Five pivots' ends on each robot arm, 500 a year, need a part that holds the bearings on a fixed 17 mm pin and shields them from rain. The pin's end has four M3 threads, 9 mm deep on a 10 mm circle, and stands 0.2 mm below the face of the bearing's inner ring, which is 19.9 mm across; the 26 mm outer ring and the bar's eye, 34 to 36 mm wide, turn round it flush with that face. At one pivot another bar sweeps past 6 mm away from the face.

The cap must press on the inner ring and touch nothing that turns. A 20 mm land, 0.6 mm high, does that: it bears on the ring, while the rest of the cap hovers 0.6 mm over the outer ring and the eye. Because the pin ends 0.2 mm short, the screws clamp the bearing and not the pin.

At 35 mm across, the cap covers the bearing and leaves only that narrow gap for water. It is 5 mm thick in all, which keeps 1 mm from the passing bar, so the four M3 screws must be countersunk flush. A 1.5 mm chamfer breaks the rim.

I turn it from 6061 bar and part it off; the screw holes are drilled and countersunk in a jig.

The model, in FreeCAD:

```python
"""Pivot cap."""

import math

import FreeCAD as App
import Part
from FreeCAD import Vector

CLEAR = {2.5: 2.9, 3: 3.4, 4: 4.5, 5: 5.5, 6: 6.6, 8: 9}
EYE_D = 36
PIN_PCD = 10
CAP_T = 5


def toward(length, angle, start=(0, 0)):
    return start[0] + length * math.cos(math.radians(angle)), start[1] + length * math.sin(math.radians(angle))


def ring_of(pcd, count, start=0, centre=(0, 0)):
    return [toward(pcd / 2, start + 360 * k / count, centre) for k in range(count)]


def holes(d, start, end, at):
    return [Part.makeCylinder(d / 2, start - end, Vector(x, y, end)) for x, y in at]


def lead_in(d, level, at, size=0.5):
    """A 90 degree cone at the mouth of a hole that runs down from level."""
    return [Part.makeCone(d / 2, d / 2 + size, size, Vector(x, y, level - size)) for x, y in at]


def sunk_holes(shape, m, start, end, at):
    """Clearance holes for ISO 10642 screws, whose heads lie flush at start."""
    shape = shape.cut(holes(CLEAR[m], start, end, at))
    return shape.cut(lead_in(CLEAR[m], start, at, (2.24 * m - CLEAR[m]) / 2))


def turned(profile):
    """Revolves (diameter, z) corners about z; a third number chamfers that corner."""
    corners = [Vector(p[0] / 2, 0, p[1]) for p in profile]
    points = []
    for k, (d, z, *size) in enumerate(profile):
        corner = corners[k]
        if size:
            for other in (corners[k - 1], corners[(k + 1) % len(corners)]):
                step = other - corner
                points.append(corner + step * (size[0] / step.Length))
        else:
            points.append(corner)
    section = Part.Face(Part.makePolygon(points + points[:1]))
    return section.revolve(Vector(0, 0, 0), Vector(0, 0, 1), 360)


cap = turned([(0, 0), (20, 0), (20, 0.6), (EYE_D - 1, 0.6), (EYE_D - 1, CAP_T, 1.5), (0, CAP_T)])
cap = sunk_holes(cap, 3, CAP_T, 0, ring_of(PIN_PCD, 4, 45))

result = cap.removeSplitter()
Part.show(result)
```
